A slit hub must be squeezed onto a motor's plain shaft by a ring around it, worked with one hex key from the side. The datum is the hub's axis and the middle of the ring's width.

- Hub: Ø17.98 outside, slit into two jaws, over a Ø14 shaft. The ring has 11 mm of length. The hub has a keyway 2.2 mm wide, at right angles to its slit, for a Ø2 pin.
- Torque to hold: 1.6 N m peak, with a large reserve for crashes.
- A straight 4 mm hex key comes in at mid-width, along a line 13.5 mm off the axis.
- The room round it has a bore of Ø48.
- It spins at up to 6,500 rpm and must be balanced.
- 1,200 a year.

With 10 kN in an M5 x 16 screw of grade 12.9, the grip on an oily shaft is about 0.1 x 10,000 x 0.014 = 14 N m, nearly nine times the peak. One M5 is therefore enough, and the ring can be a single piece with one slit.

It is turned from 42CrMo4 at 30 HRC, Ø40 x 11, with an 18 mm bore. At 13.5 mm from the axis the screw's hole leaves 1.75 mm of steel to the bore. The head sits in a round Ø9 counterbore, 8 mm from the middle of the slit. An open notch would be simpler to mill, but the counterbore's 1 mm cheeks on both sides tie the lug to the ring. The head swings on 22 mm radius, inside the room's 24.

A radial Ø2 hole, a quarter turn from the slit, takes the pin, so that both slits line up. A flat 2.5 mm deep, nearly opposite the slit, balances the ring and its screw.

The model, in build123d:

```python
"""Clamp collar 20."""

import math
from build123d import *

SIZES = dict(  # name=(size 20, size 14)
    size=(20, 14),
    lies_at=((0, 0), (7, -107.5)),       # x and y of the middle of the mounting face
    peak_torque=(56, 18),                # N m at the output; 25 and 5.4 rated
    tilting_moment=(145, 27),            # N m that the output bearing allows
    # Housing
    square=(90, 60),
    square_t=(10, 8),
    corner_r=(8, 5),
    corner_circle=(105, 70),
    corner_hole=(9, 5.5),
    pilot_d=(85, 56),                    # h7, for the bore of the fixed link
    pilot_l=(8, 3),
    neck_d=(87, 58.5),
    neck_l=(4, 3.5),
    seat_z=(2, -1),                      # station of the face that the nose is screwed to
    register_d=(58, 39),                 # one bore centres nose and circular spline
    register_l=(5, 4),
    cord=(1.5, 1),                       # O-rings round the spigots
    screw_circle=(72, 49),
    nose_screw=((4, 16), (2.5, 10)),     # thread and length
    nose_screw_in=(5.5, 3.5),
    ring_screw=((4, 16), (3, 12)),
    ring_screw_in=(9.5, 6),
    # Nose and cross roller bearing
    nose_d=(83, 55),
    nose_z=(26.5, 19.5),
    nose_tail_d=(81, 53.5),              # inside the pilot
    throat_d=(54, 36.6),                 # clears the cup
    race_z=(13.5, 9),
    race_d=(64.2, 41),                   # pitch circle of the rollers
    roller_d=(5, 3.5),
    rollers=(40, 36),                    # a full complement
    race_land=(6.5, 5),                  # from the middle of the raceway to the nose's rear lip
    plug_d=(8, 6),
    plug_dimple=((4, 1.2), (2.5, 0.9)),  # diameter and depth
    plug_pin=((2.5, 20), (2, 16)),       # ISO 2338
    plug_pin_circle=(76, 49.8),
    seal=((59, 67, 5), (40, 50, 4)),     # shaft, bore, width; the slim one of size 20 is moulded to order
    # Output flange
    face_z=(27, 21),
    output_circle=(45, 30),
    output_thread=((6, 10), (4, 7)),     # thread and its depth
    output_angle=(14, 40),
    recess=(((24, 5), (22, 8), (19, 11)), ((14, 5), (12, 7))),  # diameter and depth of each step; the first is H7
    heel_d=(50, 32),
    # Strain wave gear
    band_d=(87, 59),
    band_l=(11, 9.5),
    module=(0.5, 0.3),
    cup_teeth=(100, 120),
    pressure_angle=(14.5, 20),
    wave=(0.44, 0.26),                   # what the cam lifts the rim over the balls
    mouth_relief=(0.12, 0.06),           # the teeth sink toward the mouth, by a little more than the coning cup rises there
    tip_taper=(2, 1.5),                  # degrees by which the tips fall off from the balls inward
    cup_bore=(49, 34),
    cup_l=(28, 23.5),
    cup_wall=(0.3, 0.25),
    cup_rim=(0.5, 0.35),                 # under the teeth
    diaphragm=((0.4, 0.2), (0.35, 0.2)),  # at the boss and outside: the taper spreads the bending
    taper_d=(42, 28),                    # where the diaphragm's taper ends
    teeth_l=(12, 9),
    boss_d=(32, 21),
    boss_t=(2.5, 2.4),
    boss_bore=(16, 8),
    plate_d=(37, 24),
    plate_t=(3, 3),
    cup_screw=((5, 12), (4, 12)),        # their friction carries 150 and 44 N m
    cup_screws=(8, 6),
    cup_circle=(24, 15),
    dowel_d=(3, 2),
    dowel_l=(8, 6),
    dowel_circle=(27, 17),
    ring_dowel_l=(16, 14),               # ISO 2338
    # Wave generator
    cam_d=(35.6, 25),                    # bore of the catalogue's flexible bearing while it is round
    cam_t=(8, 6),
    ball_d=(4.76, 3.175),
    race_t=(1.3, 0.9),
    race_edge=(0.5, 0.3),                # the outer ring's corners, which lead the oval into the round cup
    cam_collar=((37.6, 2.5), (26.6, 2)),  # diameter and thickness
    cam_holes=((4, 27), (3, 17)),        # diameter and circle
    disc=((32, 3.5), (22, 2.5)),         # diameter and thickness
    tongue=((6, 2), (4, 1.5)),           # width and height
    window_r=(3, 2),
    # Input hub and what carries it
    flats=(16, 10),
    stub_d=(14, 8),
    stub_washer=((41, 1.5), (29, 1)),    # outside and thickness; it keeps the flexible bearing and its cage on the cam
    hub_seal=((24, 35, 5), (15, 21, 4)),
    bearing=((20, 37, 9), (12, 24, 6)),  # 6904-2RS and 6901-2RS
    shim_d=(28, 18),                     # DIN 988
    clamp_d=(18, 11),
    motor_shaft=((14, 30), (8, 25)),     # 60 mm and 40 mm frame servo motors
    collar=((40, 11), (26, 8)),          # diameter and width
    collar_screw=((5, 16), (3, 12)),
    collar_arm=(13.5, 8.5),              # from the axis to the screw
    collar_seat=(8, 5),                  # from the middle of the slit to the screw's head
    collar_pin_l=(12, 8),                # ISO 8745
    balance_flat=(2.5, 1.9),             # depth of the flat that balances the collar and its screw
    balance_angle=(170, 160),            # of that flat from the slit
    # Motor adapter; size 14 has it in two pieces
    adapter_d=(88, 60),
    motor_z=(-71, -55.5),
    adapter_screw=((4, 40), (3, 12)),
    adapter_screw_in=(7, 5.5),
    gear_room_d=(46, 32),
    collar_room_d=(48, 29),
    motor_pilot=((50, 4), (30, 3.5)),    # H7 bore and depth, for a 60 mm and a 40 mm frame servo motor
    motor_circle=(70, 46),
    motor_thread=((5, 10), (4, 8)),
    access_d=(12, 8),                    # in line with the collar's screw
    access_seat=(37, 25),                # from the axis to the plug's spot face
    access_head=((21, 2.5), (13, 1.5)),  # diameter and height of the rubber plug's head, on the underside
)
EDGE, LEAD = 0.5, 0.3                    # chamfers of outer edges, and of hidden ends and mouths
CAM_PRESS, BEARING_PRESS = 0.01, 0.01    # what cam and hub are larger than their bearings' bores
MORE_TEETH = 2                           # what the ring has more than the cup
HOB_DEPTH, TOOTH_H = 1.25, 1.6           # in modules, from the cup's roots to the hob's pitch line and to the tips
MESH_DEPTH = 1.2
END_PLAY = 0.1                           # of the cross disc
COLLAR_SLIT = 1.5
COLLAR_PIN_D, COLLAR_PIN_IN = 2, 1       # the pin that clocks the collar, and how far it stands in the hub's keyway
COLLAR_PLAY = 0.2                        # between the slack collar and its circlip
CAM_SUNK, DISC_GAP = 0.5, 0.9            # the flexible bearing inside the cup's mouth; the input seal behind the cross disc
WEB, CLIP_ROOM = 1, 3.5                  # between input seal and bearing; between bearing and collar
INPUT_ANGLE = 18                         # of the cam's long axis, at which the collar's screw faces the access hole
THREADS = {2.5: (0.45, 2.05, 2.9, 5, 4.5, 2), 3: (0.5, 2.5, 3.4, 6, 5.5, 2.5), 4: (0.7, 3.3, 4.5, 8, 7, 3),
           5: (0.8, 4.2, 5.5, 9, 8.5, 4), 6: (1, 5, 6.6, 11, 10, 5)}
PITCH, TAP_DRILL, CLEARANCE, COUNTERBORE, HEAD, KEY = ({m: row[k] for m, row in THREADS.items()} for k in range(6))


class Gearhead:
    """One column of SIZES, and the stations that follow from it."""

    def __init__(self, column):
        vars(self).update({name: pair[column] for name, pair in SIZES.items()})
        self.band_z = -self.square_t - self.neck_l
        self.adapter_z = self.band_z - self.band_l
        self.cup_z = self.adapter_z + self.cup_l
        self.cam_z = self.adapter_z + CAM_SUNK                 # the cam's shoulder
        self.disc_z = self.cam_z - self.cam_collar[1] - END_PLAY - self.disc[1]
        self.hub_seal_z = round(self.disc_z - DISC_GAP, 1)
        self.bearing_z = self.hub_seal_z - self.hub_seal[2] - WEB  # the bearing's front face
        self.clip_z = self.bearing_z - self.bearing[2]
        self.collar_z = self.clip_z - CLIP_ROOM                # the collar's front face
        self.access_z = self.collar_z - self.collar[1] / 2
        self.washer_z = self.cam_z + self.cam_t + END_PLAY
        self.collar_clip_z = self.collar_z - self.collar[1] - COLLAR_PLAY
        self.cam_seat = self.cam_d + CAM_PRESS
        self.hub_seat = self.bearing[0] + BEARING_PRESS
        self.ring_teeth = self.cup_teeth + MORE_TEETH
        self.ring_gap_angle = INPUT_ANGLE + 180 / self.ring_teeth  # a tooth of the ring stands on the cam's long axis
        self.ratio = self.cup_teeth // MORE_TEETH
        self.ball_in = CAM_SUNK + self.cam_t / 2               # from the cup's mouth to the balls, where the mesh is set
        self.root_r = self.cup_bore / 2 + self.cup_rim
        self.tip_r = self.root_r + TOOTH_H * self.module
        self.shift = self.root_r / self.module + HOB_DEPTH - self.cup_teeth / 2
        self.ring_tip_r = self.tip_r + self.wave - MESH_DEPTH * self.module
        self.rebate = (self.register_d + 3 * self.cord, 0.8 * self.cord)  # an O-ring's room: diameter and depth
        self.frame = Plane((*self.lies_at, self.square / 2), x_dir=(0, 1, 0), z_dir=(1, 0, 0)).location


LARGE = Gearhead(0)


def chamfered(corners):
    """(radius, z) points of a closed half section from its corners (diameter, z) or (diameter, z, chamfer)."""
    plain, points = [(c[0] / 2, c[1]) for c in corners], []
    for k, (corner, here) in enumerate(zip(corners, plain)):
        if len(corner) == 2:
            points.append(here)
            continue
        for other in (plain[k - 1], plain[(k + 1) % len(plain)]):
            share = corner[2] / math.dist(here, other)
            points.append((here[0] + (other[0] - here[0]) * share, here[1] + (other[1] - here[1]) * share))
    return points


def half_section(corners):
    with BuildSketch(Plane.XZ) as sketch:
        Polygon(*chamfered(corners), align=None)
    return sketch.sketch


def clamp_collar_section(g):
    """z = 0 is the middle of its width."""
    d, half = g.collar[0], g.collar[1] / 2
    return [(g.clamp_d, -half, LEAD), (d, -half, EDGE), (d, half, EDGE), (g.clamp_d, half, LEAD)]


def collar_screw_seat(g):
    return Location((g.collar_arm, -g.collar_seat, 0), (90, 0, 0))


def collar_pin_seat(g):
    """The pin's inner end, with z outward."""
    return Location((0, COLLAR_PIN_IN - g.clamp_d / 2, 0), (90, 0, 0))


L = LARGE
g = L

(d, w), m = g.collar, g.collar_screw[0]
below = (Align.CENTER, Align.CENTER, Align.MAX)
with BuildPart() as collar:
    revolve(half_section(clamp_collar_section(g)), Axis.Z)
    with Locations(collar_screw_seat(g)):
        Cylinder(COUNTERBORE[m] / 2, d, align=(Align.CENTER, Align.CENTER, Align.MIN), mode=Mode.SUBTRACT)  # its cheeks tie the lug to the ring
        Cylinder(CLEARANCE[m] / 2, g.collar_seat, align=below, mode=Mode.SUBTRACT)
        Cylinder(m / 2, d, align=below, mode=Mode.SUBTRACT)
    with Locations(collar_pin_seat(g)):
        Cylinder(COLLAR_PIN_D / 2, d, align=(Align.CENTER, Align.CENTER, Align.MIN), mode=Mode.SUBTRACT)
    Box(d, COLLAR_SLIT, 2 * w, align=(Align.MIN, Align.CENTER, Align.CENTER), mode=Mode.SUBTRACT)
    with PolarLocations(d / 2 - g.balance_flat, 1, g.balance_angle):
        Box(d, d, 2 * w, align=(Align.MIN, Align.CENTER, Align.CENTER), mode=Mode.SUBTRACT)

result = collar.part
```
